A plastic box covers live contacts behind a mixer's switch panel. This part seals its rim against the panel, to IP44.

- Rim: a flat land 4 mm wide. Its outside is a 70 mm square with a 46 mm wide neck on one side, 176 mm long overall. Outer corners have 7 mm radius, the two inner corners 2 mm.
- Six screw bosses, 5.8 mm across, stand just inside the land and rise 1.3 mm above it. They seat on the panel, so the gap is always 1.3 mm.
- The neck's end lies 63 mm beyond the nearest screws, and the thin plastic may bow there: the seal must press only gently.
- Damp air, splashes, cement dust; opened rarely.
- 20,000 a year.

The gap is fixed at 1.3 mm and the plastic on both sides is thin, so the seal has to be soft. Solid rubber would push the panel out beyond the last screws. I choose closed-cell foam, which keeps water out of its pores and yields easily.

At 2 mm thick it is squeezed by 0.7 mm, or 35%. That leaves 0.7 mm to follow a bowed panel or an uneven rim before contact is lost.

The ring covers the whole 4 mm land. Narrower strips are hard to cut and to lay, while anything wider would foul the bosses. As the bosses stand inside the land, the ring needs no screw holes.

It is cut in one piece with a steel-rule die, so there is no joint to leak. The die is cheap, and the outline's 7 mm and 2 mm corners are easy to form in it.

CAD program (CadQuery, mm):

```python
"""Box gasket."""

import cadquery as cq

INLET_Y = 44
BOX_END = -97
BOX_W = 46
BOX_BAY = 70
BOX_RIM = 4
BOX_CORNER = 7
BOX_GASKET = 2


def box_outline(inset):
    width = BOX_W - 2 * inset
    bay = BOX_BAY - 2 * inset
    end = BOX_END + inset
    neck = INLET_Y - bay / 2
    return (
        cq.Workplane("XY", origin=(end, 0, 0))
        .box(INLET_Y - end, width, BOX_GASKET, centered=(False, True, False))
        .union(
            cq.Workplane("XY", origin=(INLET_Y, 0, 0))
            .rect(bay, bay)
            .extrude(BOX_GASKET)
        )
        .edges("|Z")
        .filter(lambda e: e.Center().x < end + 1 or abs(e.Center().y) > width / 2 + 1)
        .fillet(BOX_CORNER - inset)
        .edges("|Z")
        .filter(lambda e: abs(abs(e.Center().y) - width / 2) + abs(e.Center().x - neck) < 0.01)
        .fillet(2 + inset)
    )


gasket = box_outline(0).cut(box_outline(BOX_RIM))

result = gasket
```
